A walking robot's knee servo hangs in an upright piece between two hip links. Datum: hip axis, x outward, y toward the rear, z up from the table.
- Upper link's underside at z = 46.5, lower link's top at z = 12. Each has 2 mm screws at (15.5, ±4.2), up to 6.7 mm deep in this piece, and a 2.6 x 1.5 mm peg at (20.6, 4.3).
- Knee servo: output axis at x = 24, z = 24.5, facing -y. Body 12 mm wide, from 6.1 mm below the axis to 16.7 mm above it. Tabs bear at y = -4, with 2 x 10 mm screws at z = 15.7 and 43.9. It is fitted with its rear cap already glued on.
- The chassis reaches 12.5 mm from the hip axis over the whole swing; the folded lower leg passes at x = 30.9.
- Knee torque up to 0.34 N m.
- Quantity: 60 a year.

With its cap glued on, the servo can't go in through a closed window, so the window is open on the outer side and the servo slides in. What remains is a C: a spine with an arm above and below the servo.

Chassis and lower leg leave x = 12.5 to 30.9, and the piece fills 13 to 30. The servo's window, with 0.2 mm clearance, starts at 17.8, so the spine is 4.8 mm thick and 15 mm wide. At the full 0.34 N m it bends with about 6 MPa. The tab screws, 28.2 mm apart, see 12 N each.

The arms are cut back to y = -4 as the seat for the tabs. The link screws go into the spine's ends in 8 mm pilot holes, and the peg holes are 0.3 mm wide of the pegs.

It is printed in PLA on its back with the seat up, which puts the C in the plane of the layers, where it is strongest.

The model, in FreeCAD:

```python
"""Cross plate left."""

import FreeCAD as App
import Part
from FreeCAD import Vector

PILOT = 1.5
PLAY = 0.3  # running clearance of printed faces
LEAD_IN = 0.3
PEG, PEG_LENGTH = 2.6, 1.5  # locating pegs between the links
SERVO_WIDTH, SERVO_NOSE, SERVO_TAIL, SERVO_DEPTH = 12.0, 6.1, 16.7, 21.5
SERVO_HOLES = (8.8, -19.4)
HORN_ARM = 11.5
WINDOW_GAP = 0.2  # round a servo in its window
CAP_FLOOR = 1.2
DECK = 35.0
KNEE_X, KNEE_Z, SEAT = 24.0, 24.5, 4.0  # SEAT: where the tabs of the knee and ankle servos bear
HIP_HALF = 7.5
CROSS_X = 13.0
CROSS_TOP, CROSS_BOTTOM = DECK + HORN_ARM, DECK - SERVO_DEPTH - CAP_FLOOR - PLAY
SCREW_SPREAD = 4.2  # each side of a horn's arm
HIP_SCREWS = [(15.5, -SCREW_SPREAD), (15.5, SCREW_SPREAD)]
HIP_PEG = (20.6, -4.3)


def on_level(points, z):
    return [Vector(x, y, z) for x, y in points]


def on_side(points, y):
    return [Vector(x, y, z) for x, z in points]


def block(x, y, z):
    """A box between the given limits."""
    return Part.makeBox(x[1] - x[0], y[1] - y[0], z[1] - z[0], Vector(x[0], y[0], z[0]))


def bore(places, inward, diameter, depth, mouth=0.0):
    """Holes that go in at each place, with a 90 degree mouth of that width a side."""
    tools = []
    for place in places:
        tools.append(Part.makeCylinder(diameter / 2, depth, place, inward))
        if mouth:
            tools.append(Part.makeCone(diameter / 2 + mouth, diameter / 2, mouth, place, inward))
    return tools


def peg_holes(places, inward):
    return bore(places, inward, PEG + PLAY, PEG_LENGTH + PLAY, LEAD_IN)


def make_cross_plate_right():
    outer, window = KNEE_X + SERVO_WIDTH / 2, KNEE_X - SERVO_WIDTH / 2 - WINDOW_GAP
    low, high = KNEE_Z - SERVO_NOSE - WINDOW_GAP, KNEE_Z + SERVO_TAIL + WINDOW_GAP

    plate = block((CROSS_X, outer), (-HIP_HALF, HIP_HALF), (CROSS_BOTTOM, CROSS_TOP))
    corners = [e for e in plate.Edges
               if abs(e.CenterOfMass.x - CROSS_X) < 1e-4 and e.BoundBox.ZLength > 1]
    plate = plate.makeChamfer(0.6, corners)

    plate = plate.cut(block((window, outer), (SEAT, HIP_HALF), (CROSS_BOTTOM, CROSS_TOP)))
    plate = plate.cut(block((window, outer), (-HIP_HALF, SEAT), (low, high))).removeSplitter()
    rims = [e for e in plate.Edges
            if e.BoundBox.XLength > 1 and abs(e.CenterOfMass.y - SEAT) < 1e-4
            and min(abs(e.CenterOfMass.z - low), abs(e.CenterOfMass.z - high)) < 1e-4]
    plate = plate.makeChamfer(LEAD_IN, rims)

    holes = bore(on_side([(KNEE_X, KNEE_Z - x) for x in SERVO_HOLES], SEAT),
                 Vector(0, -1, 0), PILOT, SEAT + HIP_HALF)
    for z, inward in ((CROSS_TOP, Vector(0, 0, -1)), (CROSS_BOTTOM, Vector(0, 0, 1))):
        holes += bore(on_level(HIP_SCREWS, z), inward, PILOT, 8)
        holes += peg_holes(on_level([HIP_PEG], z), inward)
    for hole in holes:
        plate = plate.cut(hole)
    return plate.removeSplitter()


piece = make_cross_plate_right()

result = piece.mirror(Vector(0, 0, 0), Vector(0, 1, 0))
Part.show(result)
```
